- Keeps fingers off a live bolt inside a 51 V battery while a technician works beside it. A 12.5 mm probe must not touch metal.
- Datum: the underside of the bolt's head, on its axis; heights count outward.
- Bolt: M8, hexagon 13 across flats, 5.3 high.
- Under it: washers 16 across down to -3, then a copper bar 25 wide down to -6. The bar ends 12.5 past the axis. The other way it is bare for 14, then has a sleeve 0.6 thick.
- Under the bar: a live round pillar, 24 across, down to a circuit board at -18.
- It goes on and off by hand, without tools, and must stay on in transport.
- Metal may reach 80 °C.
- 2,000 a year.

The hood has to cover bolt, bar end and pillar, and hold by itself. Silicone stretches over the bolt head and stands 80 °C easily. It is pressed and cured in a shut mould, with walls of 1.6.

A round dome grips the hexagon. Its bore is 14.0 and the head measures 15.0 over its corners, so it stretches by 1 mm. The bore's mouth is wider, to start it on. Above the head 0.5 stays free.

Below the dome a box surrounds the bar. It is 27.2 wide inside, which clears the sleeved bar by 0.5 a side. One side is open for the bar and reaches 17 from the axis, so it overlaps the sleeve by 3 and leaves no bare copper.

The skirt hangs down to -12. On three sides the pillar stays open only for the last 6 above the board, and under the sleeved bar for about 11. Both are too narrow for a 12.5 probe. A longer skirt would gain nothing.

The part in OpenSCAD (millimetres):

```openscad
// Bolt hood. Over the live bolt and the bare end of its copper bar.

$fn = 96;

HEXAGON = [13, 5.3];  // M8: across flats, head
BAR_W = 25;
SLEEVE_T = 0.6;
BARE_END = 14;
HOOD_T = 1.6;
BAR_SKIRT = 12;
HOOD_GAP = 0.5;
HOOD_GRIP = 0.5;

eps = 0.01;
half = BAR_W / 2 + SLEEVE_T + HOOD_GAP;

// An upright cylinder with a rounded top edge.
module post(r, h, rounding) {
    rotate_extrude()
        polygon(concat(
            [[0, 0], [r, 0]],
            [for (i = [0 : $fn / 4])
                let (a = i * 360 / $fn)
                [r - rounding + rounding * cos(a), h - rounding + rounding * sin(a)]],
            [[0, h]]
        ));
}

// The outer block, rounded at the chin and along the top, square at the open end.
module shell(xs, ys, zs) {
    corner = 1 + HOOD_T;
    left = xs[0] - HOOD_T;
    right = xs[1] + HOOD_T;
    chin = ys[0] - HOOD_T;
    difference() {
        hull()
            for (x = [left + corner, right - corner], y = [chin + corner, ys[1] + corner])
                translate([x, y, zs[0]])
                    post(corner, zs[1] - zs[0] + HOOD_T, HOOD_T);
        translate([left - 1, ys[1], zs[0] - 1])
            cube([right - left + 2, 2 * corner + 1, zs[1] - zs[0] + HOOD_T + 2]);
    }
}

// The room for the bar, open downward and toward +y.
module room(xs, ys, zs) {
    translate([0, 0, zs[0] - eps])
        linear_extrude(zs[1] - zs[0] + eps)
            offset(r = 1) offset(delta = -1)
                translate([xs[0], ys[0]])
                    square([xs[1] - xs[0], ys[1] + BAR_W - ys[0]]);
}

// Soft cover round the room xs, ys, zs, open toward +y for the bar. A dome grips the corners of the bolt's head.
module hood(xs, ys, zs, tip) {
    grip = HEXAGON[0] / 2 / cos(30) - HOOD_GRIP;
    flare = HOOD_GRIP + 0.2;
    difference() {
        union() {
            difference() {
                shell(xs, ys, zs);
                room(xs, ys, zs);
            }
            post(grip + HOOD_T, tip + HOOD_T, 1 + HOOD_T);
        }
        post(grip, tip, 1);
        translate([0, 0, -eps])
            cylinder(h = 1 + eps, r1 = grip + flare * (1 + eps), r2 = grip);
    }
}

hood([-half, half], [-half, BARE_END + 3], [-BAR_SKIRT, 0], HEXAGON[1] + HOOD_GAP);
```
